This is the visible outer half of a mower's driven wheel. It holds the tyre and a steel weight in place, and it is what the owner sees. Measure everything inward from the wheel's outer face.

- Spindle: hexagon 13 mm across flats, ending 6 mm in. An M8 bolt with a 17.8 mm flange tightens on its end and needs room for a socket.
- Tyre: a soft ring of 160 mm bore, with its front shoulder 2.5 mm in. In front of that it leaves a round space of 164.6 mm diameter.
- Weight: steel ring 158 × 107.4 × 5 mm, front face 27.5 mm in.
- Inner wheel half: a flat flange 32.5 mm in, with six 3.9 mm holes at 50 mm radius, 18° either side of three directions 120° apart. The spindle's hexagon has a corner toward each of these directions. Thread-forming screws 3.5 × 9.5 mm come through the holes from behind. Round the spindle its hub, 20 mm across, comes forward to 8.2 mm in.

The wheel carries about 31 N. The inner half passes most of the drive torque. Sun, wet grass and knocks against kerbs are normal. We use 60,000 a year.

Sun and a visible face point to ASA, and the volume to injection moulding. The core is a shell with walls of about 2.2 mm.

The rim is 160 mm across for the tyre, with a lip of 164 mm in front that stops it. The rim's back edge ends 27.2 mm in, 0.3 mm short of the weight's outer edge. Six bosses run on through the weight's bore to the inner half's flange, so the same screws trap tyre and weight. A rim that just met the weight wouldn't squeeze it, because the bosses stop on the flange: with its 5 mm sheet 0.2 mm thin, the ring would have 0.2 mm of play and rattle, and 0.2 mm thick, it would hold the bosses off the flange. So six crush points, 0.7 mm high, bridge the gap in line with the screws. The weight flattens them by 0.4 mm, or by 0.2 to 0.6 mm over that range of sheet, and the bosses always reach the flange.

At the centre, a 25 mm recess, 6 mm deep, gives the socket room. Its floor has a hexagon 13.2 mm across flats and lies flush with the spindle's end. The bolt therefore tightens on steel, and its flange only keeps the plastic from coming off.

Three pairs of spokes stand on a closed floor 10 mm deep, so grass can't get inside the wheel from this face. The gate sits on a flat 0.4 mm below the lip, where its mark clears the tyre.

The part in FreeCAD (millimetres):

```python
"""Outer core. The wheel's outer face is at z = 0, and inward is -z."""

import math
import FreeCAD as App
import Part
from FreeCAD import Vector

WALL = 2.5
DRAFT = 1
BOSS_D = 7
PILOT_D = 2.7
TIGHT_R = 0.7
WHEEL_WIDTH = 35
WHEEL_WALL = 2.2
RIM_R, RIM_SEAT_R, DISH_R, TYRE_R = 82, 80, 74, 93
GATE_FLAT = 0.4  # on the rim, so that the gate's vestige clears the tread
SPOKES = 3
DISH_DEPTH = 10
DISH_STEP = (70, 5)
HUB_RECESS = (25, 6)
SPOKE_EDGE, SPOKE_SLOT = ((22, 18), (74, 24)), ((27, 4.5), (74, 9))
WHEEL_SCREWS = [window + turn for window in (60, 180, 300) for turn in (-18, 18)]
WHEEL_SCREW_R, WEIGHT_RING = 50, (158, 107.4, 5)
WEIGHT_GAP = 0.3  # between rim and weight, so that a thick ring doesn't hold the bosses off the flange
CRUSH_R, CRUSH_TIP_D, CRUSH_HEIGHT = 78.4, 0.2, 0.7  # points on the rim's back edge that take up the gap
SPINDLE_HEX = 13
ORIGIN, UP = Vector(0, 0, 0), Vector(0, 0, 1)


def slope(degrees):
    return math.tan(math.radians(degrees))


def on_circle(radius, degrees, at=(0, 0)):
    return at[0] + radius * math.cos(math.radians(degrees)), at[1] + radius * math.sin(math.radians(degrees))


def rod(x, y, d, first, last, draft):
    """An upright round of diameter d at the height first; a positive draft widens it toward last."""
    height = abs(last - first)
    return Part.makeCone(d / 2, d / 2 + height * slope(draft), height, Vector(x, y, first), Vector(0, 0, 1 if last > first else -1))


def half_section(*points):
    """A half section (radius, z) to revolve about Z."""
    points = [Vector(-r, 0, z) for r, z in points]
    return Part.Face(Part.makePolygon(points + points[:1]))


def corners(part, *heights):
    """The wheel's sharp inside corners that lie level at one of the heights."""
    def level(edge):
        box = edge.BoundBox
        return any(abs(box.ZMin - z) < 0.01 and abs(box.ZMax - z) < 0.01 for z in heights)

    def on_step(edge):
        """The brink of the dish's step is an outside corner."""
        return all(abs(math.hypot(v.X, v.Y) - DISH_STEP[0]) < 0.01 for v in edge.Vertexes)

    return [edge for edge in part.Edges if level(edge) and not on_step(edge)]


def screw_bosses(places, first, last, d=BOSS_D):
    """Bosses of diameter d at their free end, first, that widen toward their root."""
    return [rod(x, y, d, first, last, DRAFT / 2) for x, y in places]


def pilots(places, d, mouth, end):
    """Cored holes of diameter d at their mouth."""
    return [rod(x, y, d, mouth, end, -DRAFT / 2) for x, y in places]


def around(radius, angles, at=(0, 0)):
    return [on_circle(radius, angle, at) for angle in angles]


def wheel_pockets(depth):
    """The windows between the spoke pairs and the slots in them, sunk into the wheel's face."""
    def drawn(arcs, z, less):
        """A wire of arcs (centre, radius, start, end) and the lines between them, offset by depth - less."""
        grow, edges = depth - less, []
        for arc, following in zip(arcs, arcs[1:] + arcs[:1]):
            centre, r, start, end = arc
            edges.append(Part.makeCircle(r + grow, Vector(*centre, z), UP, start, end))
            a = Vector(*on_circle(r + grow, end, centre), z)
            b = Vector(*on_circle(following[1] + grow, following[2], following[0]), z)
            if a.distanceToPoint(b) > 1e-6:
                edges.append(Part.makeLine(a, b))
        return Part.Wire(edges)

    def side(point, angle):
        """The direction of a side's outward normal, and the side's distance from the axis along it."""
        normal = angle + 90
        x, y = on_circle(1, normal)
        return normal, point[0] * x + point[1] * y

    def outer_arcs(normal, reach, r):
        """The dish's edge between two mirrored sides, with corners of radius r."""
        end = normal - math.degrees(math.acos((reach - r) / (DISH_R - r)))
        return [(on_circle(DISH_R - r, -end), r, -normal, -end),
                ((0, 0), DISH_R, -end, end),
                (on_circle(DISH_R - r, end), r, end, normal)]

    (inner, outer), (slot_in, slot_out) = SPOKE_EDGE, SPOKE_SLOT
    turn = 360 / SPOKES

    # both are drawn symmetric about X
    edge_angle = math.degrees(math.atan2(outer[1] - inner[1], outer[0] - inner[0]))
    inner_angle = math.degrees(math.atan2(inner[1], inner[0]))
    normal, reach = side(on_circle(math.hypot(*inner), turn / 2 - inner_angle), turn / 2 - edge_angle)
    apex = ((reach - 20) / math.cos(math.radians(normal)), 0)
    window = outer_arcs(normal, reach, 2.5) + [(apex, 20, normal, 360 - normal)]

    slot_angle = math.degrees(math.atan2(slot_out[1] + 0.8 - slot_in[1], slot_out[0] + 8 - slot_in[0]))
    normal, reach = side(slot_in, slot_angle)
    nx, ny = on_circle(1, normal)
    x = slot_in[0] + 2
    y = (reach - 2 - x * nx) / ny
    slot = outer_arcs(normal, reach, 2) + [((x, y), 2, normal, 180), ((x, -y), 2, 180, 360 - normal)]

    r, z = DISH_STEP[0] + depth, -DISH_STEP[1] - depth
    step = half_section((r, z), (RIM_R, z), (RIM_R, z - DISH_DEPTH), (r - 1, z - DISH_DEPTH)).revolve(ORIGIN, UP, 360)
    pockets = []
    for arcs, first in ((window, turn / 2), (slot, 0)):
        pocket = Part.makeLoft([drawn(arcs, -DISH_DEPTH - depth, 1.2), drawn(arcs, 1, 0)], True, True).cut(step)
        pockets += [pocket.rotated(ORIGIN, UP, first + k * turn) for k in range(SPOKES)]
    return pockets + [rod(0, 0, HUB_RECESS[0] + 2 * depth, -HUB_RECESS[1] - depth, 1, 3)]


t, back = WHEEL_WALL, WEIGHT_RING[2] + WALL - WHEEL_WIDTH + WEIGHT_GAP
wheel = half_section((0, 0), (DISH_R + 3.5, 0), (DISH_R + 3.9, -0.8), (DISH_R + 4.7, -0.8), (DISH_R + 5.1, 0), (RIM_R - 0.6, 0), (RIM_R, -0.6), (RIM_R, -WALL),
                     (RIM_SEAT_R, -WALL), (RIM_SEAT_R - 0.3, back), (0, back)).revolve(ORIGIN, UP, 360)
wheel = wheel.cut(wheel_pockets(0))
wheel = wheel.cut(rod(0, 0, 2 * (RIM_SEAT_R - t), back - 1, -t, -DRAFT / 2).cut(wheel_pockets(t)))
wheel = wheel.makeFillet(TIGHT_R, corners(wheel, -t, -DISH_STEP[1], -HUB_RECESS[1], -DISH_DEPTH))
wheel = wheel.cut(Part.makeBox(TYRE_R - RIM_R + GATE_FLAT, 2 * RIM_R, WALL, Vector(RIM_R - GATE_FLAT, -RIM_R, -WALL)))

bosses = screw_bosses(around(WHEEL_SCREW_R, WHEEL_SCREWS), WALL - WHEEL_WIDTH, -DISH_DEPTH - 1)
crush = [rod(x, y, CRUSH_TIP_D, back - CRUSH_HEIGHT, back + 0.1, 25) for x, y in around(CRUSH_R, WHEEL_SCREWS)]  # the screws flatten these on the weight
wheel = wheel.fuse(bosses + crush).removeSplitter()
wheel = wheel.cut(pilots(around(WHEEL_SCREW_R, WHEEL_SCREWS), PILOT_D, WALL - WHEEL_WIDTH, -DISH_DEPTH - t))

hex_r = (SPINDLE_HEX / 2 + 0.1) / math.cos(math.radians(30))
hexagon = Part.makePolygon([Vector(*on_circle(hex_r, 60 * (k % 6)), -HUB_RECESS[1]) for k in range(7)])
wheel = wheel.cut(Part.Face(hexagon).extrude(Vector(0, 0, -t)))

result = wheel
Part.show(result)
```
